In the control box of a 48 V cart, the main contactor feeds two motor controllers. Design the conductor that joins their positive terminals. These are three studs, tapped M8, at the same height and on one line: the contactor's at 20 mm from the panel's middle, the controllers' at 193 mm to either side. The contactor passes 260 A in continuous use, half to each controller. Other live studs, 18 mm in diameter, stand on lines 35 mm above and 35 mm below, and 10 mm of air must remain. The box is closed and warm. One per cart, 30 carts a year.

A straight copper bar replaces two heavy cables and four crimped lugs.

It is 406 mm long, 20 mm wide and 4 mm thick, cut by laser with its holes, as a punch tool would never pay at 30 a year. Each half carries 130 A through 80 mm², or 1.6 A/mm². At a bolt hole 44 mm² remain, and 3 A/mm² over such a short length is harmless even in a warm box.

The width gives an M8 head a full seat and still leaves 35 - 10 - 9 = 16 mm to the nearest live stud. The holes are 9 mm, so the bar drops on although three separately mounted units never line up exactly. The corners are rounded to 4 mm.

The model, in CadQuery:

```python
"""Plus bar."""

import cadquery as cq

CONTROLLER_X = 193
BAR_W = 20
BAR_T = 4
CONTACTOR_X = 20

xs = (-CONTROLLER_X, CONTACTOR_X, CONTROLLER_X)
width = BAR_W
t = BAR_T
hole = 9

bar = (
    cq.Workplane("XY")
    .center((min(xs) + max(xs)) / 2, 0)
    .rect(max(xs) - min(xs) + width, width)
    .extrude(t)
    .edges("|Z")
    .fillet(4)
)

holes = cq.Workplane("XY").pushPoints([(x, 0) for x in xs]).circle(hole / 2).extrude(t)

result = bar.cut(holes)
```
